- Shuts the filling mouth of a 70 L granule hopper on a farm drone.
- The mouth is 300 mm square over its outer bead, with corners of 72 mm radius. The bead is 5 mm high; its underside slopes inward at 45°, into a groove 3.2 mm deep. The rim is 3 mm wide.
- The hopper's top lies 16 mm below the rim. In front of the mouth, on the tab's side, it runs level for 8 mm past the bead, then rounds off and falls away at 52°.
- A foam gasket, 3 mm thick, lies on the rim and is to be squeezed by about 0.9 mm. It reaches 8 mm inward from the bead's edge.
- Opened and shut by a gloved hand at every refill, many times a day, without tools.
- Must stay on in a 20 m/s airstream: about 20 N of lift.
- Sun, rain and fertiliser.
- 20,000 a year.

With a refill every few minutes, latches are one more thing to lose or forget, so the lid snaps on. I mould it in ASA, which bears the sun, with a 2.5 mm top.

A skirt reaches down past the bead. In the middle of each side it has a barb 30 mm wide that hooks 1.2 mm under the bead. Above each barb the top has a slot, through which the mould forms the hook without a slide. The slots lie over the gasket's outer edge, so part of the rim still seals inside them.

A flat top of this size would bow under the gasket's push. Its middle is therefore raised by 4 mm, and a flange runs round the skirt's lower edge. On one side that flange grows into a tab 110 mm wide, for a gloved hand. The tab reaches 38 mm past the flange, where the hopper leaves 26 mm under its tip; a gloved finger needs about 20 mm, and a tab of 18 mm would leave it only 10 mm. A low rib underneath locates the gasket.

CAD program (FreeCAD, mm):

```python
"""Hopper lid. About the middle of its underside. Four barbs in the skirt snap under the bead of the hopper's mouth."""

import math

import FreeCAD as App
import Part
from FreeCAD import Vector

Z = Vector(0, 0, 1)
MOUTH = (296, 296, 70)  # length, width, corner radius; the bead's edge lies BEAD outside this
LID_H = 18
BEAD, BEAD_H, BARB, BARB_W = 2, 5, 1.2, 30


def oblong(x, y, z, length, width, radius):
    """A rounded rectangle's wire about (x, y), at height z."""
    a, b = length / 2, width / 2
    i, j = a - radius, b - radius

    def side(x1, y1, x2, y2):
        return Part.LineSegment(Vector(x + x1, y + y1, z), Vector(x + x2, y + y2, z)).toShape()

    def corner(cx, cy, start):
        circle = Part.Circle(Vector(x + cx, y + cy, z), Z, radius)
        return Part.ArcOfCircle(circle, math.radians(start), math.radians(start + 90)).toShape()

    return Part.Wire([
        side(a, -j, a, j), corner(i, j, 0),
        side(i, b, -i, b), corner(-i, j, 90),
        side(-a, j, -a, -j), corner(-i, -j, 180),
        side(-i, -b, i, -b), corner(i, -j, 270),
    ])


LID_WALL, GASKET_T, GASKET_SQUEEZE = 2.5, 3, 0.9


def mouth(grow, z):
    length, width, radius = MOUTH
    return oblong(0, 0, z, length + 2 * grow, width + 2 * grow, radius + grow)


def pad(grow, z, height, draft=0):
    """Extrudes the mouth's outline from height z; with draft it narrows away from there."""
    if not draft:
        return Part.Face(mouth(grow, z)).extrude(Z * height)
    inset = height * math.tan(math.radians(draft))
    return Part.makeLoft([mouth(grow, z), mouth(grow - inset, z + height)], True, True)


def at_barbs(profile):
    """A section, given about the bead's lower edge, in the middle of each side of the lid."""
    points = [
        Vector(MOUTH[0] / 2 + BEAD + x, -BARB_W / 2, GASKET_SQUEEZE - GASKET_T - BEAD_H + z)
        for x, z in profile
    ]
    solid = Part.Face(Part.makePolygon(points + points[:1])).extrude(Vector(0, BARB_W, 0))
    return [solid.rotated(Vector(0, 0, 0), Z, 90 * k) for k in range(4)]


BARB_WINDOW = [(-BARB, -BARB), (0.9, 0.9), (1.3, BEAD_H + 6), (-BARB - 0.3, BEAD_H + 6)]

lid = pad(LID_WALL + 3, LID_WALL - LID_H, LID_H, 2)
lid = lid.makeFillet(1.5, [e for e in lid.Edges if e.BoundBox.ZMin > LID_WALL - 0.01])
flange = pad(10, LID_WALL - LID_H, LID_WALL)
tab = Part.Face(oblong(-MOUTH[0] / 2 - 20, 0, LID_WALL - LID_H, 56, 110, 12)).extrude(Z * LID_WALL)  # finger tab, out to where the hopper falls away
crown = pad(-30, LID_WALL, 4, 45)  # stiffening crown
lid = lid.fuse(flange).fuse(tab).fuse(crown).removeSplitter()
lid = lid.cut(pad(3, LID_WALL - LID_H, LID_H - LID_WALL, 2))
lid = lid.fuse(pad(-5.8, 0, -GASKET_T)).removeSplitter()  # locates the gasket
lid = lid.cut(pad(-7.5, 0, -GASKET_T))
lid = lid.cut(pad(-31, 0, 4, 45))
lid = lid.fuse(at_barbs([(1.5, 1.5), (-BARB, -BARB), (1.5, -6.2)])).removeSplitter()
lid = lid.cut(at_barbs(BARB_WINDOW)).removeSplitter()

result = lid
Part.show(result)
```
